- Port stern propeller of a small ROV. It drives ahead when it turns anticlockwise seen from astern, and must push about as well in reverse.
- Duty: 12 N at 3,200 rpm with the vehicle standing still, for no more than 0.08 N m.
- It runs in a duct of 96 mm bore.
- Datum: the fixed nose of the thruster, aft positive. The shaft is 6 mm up to 20 mm, then M5 to 29 mm, for a washer and lock nut.
- A 2 x 12 mm cross pin through the shaft, centred at 3 mm, drives it.
- Sea water with sand and weed; a customer changes it with a spanner.
- 12 a year.

Twelve a year don't pay for a mould, and milling twisted blades takes long, so it is printed in PA12 powder, which stands sea water.

The tips run at 46.5 mm radius, 1.5 mm from the duct: close enough to limit leakage, with room for a slightly bent duct. Three narrow blades have a constant pitch of 26 mm. Their section is curved alike on both faces, with 0.5 mm edges, so it works the same ahead and astern.

Each blade takes about 4 N. It thins from about 3.3 mm at the hub to 1.1 at the tip, and by a simple beam sum the stress stays near 8 MPa, well within printed nylon.

The 18 mm hub starts 1 mm clear of the fixed nose. A slot in its inner end, 2.3 mm wide and 3 deep, drops over the cross pin, which gives both the drive and the axial stop. The hub ends 0.4 mm past the shaft's shoulder, so the nut clamps the propeller on the pin and not on the shaft.

The part in build123d (millimetres):

```python
"""Stern propeller left. z runs aft, and the thruster's fixed nose lies at z = 30."""

import math
from build123d import *

SHAFT_D = 6
PROP_Z = 31
HUB_D = 18
HUB_L = 19.4
DRIVE_PIN_Z = 33
BLADES, TIP_GAP, BLADE_EDGE = 3, 1.5, 0.5
BLADE = ((0.12, 15, 3.6), (0.4, 14, 2.6), (0.7, 11, 1.8), (0.9, 8.5, 1.4), (1.01, 6, 1.1))
DUCT_WALL = 3.5
STERN_DUCT = dict(d=103, start=19, length=70, screw=27, pitch=26, slope=60)
UP, DOWN = (Align.CENTER, Align.CENTER, Align.MIN), (Align.CENTER, Align.CENTER, Align.MAX)
CUT = Mode.SUBTRACT


def foil(chord, thickness):
    """Biconvex section, which works alike ahead and astern."""
    with BuildSketch() as lens:
        with BuildLine():
            ThreePointArc((-chord / 2, BLADE_EDGE / 2), (0, thickness / 2), (chord / 2, BLADE_EDGE / 2))
            Line((chord / 2, BLADE_EDGE / 2), (chord / 2, -BLADE_EDGE / 2))
            ThreePointArc((chord / 2, -BLADE_EDGE / 2), (0, -thickness / 2), (-chord / 2, -BLADE_EDGE / 2))
            Line((-chord / 2, -BLADE_EDGE / 2), (-chord / 2, BLADE_EDGE / 2))
        make_face()
    return lens.sketch


duct = STERN_DUCT
hand = -1

tip, middle = duct["d"] / 2 - DUCT_WALL - TIP_GAP, PROP_Z + HUB_L / 2
with BuildPart() as blade:
    for share, chord, thickness in BLADE:
        profile = foil(chord, thickness)
        with BuildSketch(Plane.YZ.offset(share * tip)):
            with Locations((0, middle)):
                add(profile, rotation=hand * math.degrees(math.atan2(duct["pitch"], 2 * math.pi * share * tip)))
    loft()
    Cylinder(tip, 4 * middle, mode=Mode.INTERSECT)
with BuildPart() as prop:
    with Locations((0, 0, PROP_Z)):
        Cylinder(HUB_D / 2, HUB_L, align=UP)
    fillet(prop.edges().sort_by(Axis.Z)[-1], 3)
    with PolarLocations(0, BLADES):
        add(blade.part)
    Hole(SHAFT_D / 2 + 0.15)
    with Locations((0, 0, DRIVE_PIN_Z + 1)):
        Box(13, 2.3, HUB_L, align=DOWN, mode=CUT)  # slot for the drive pin

result = prop.part
```
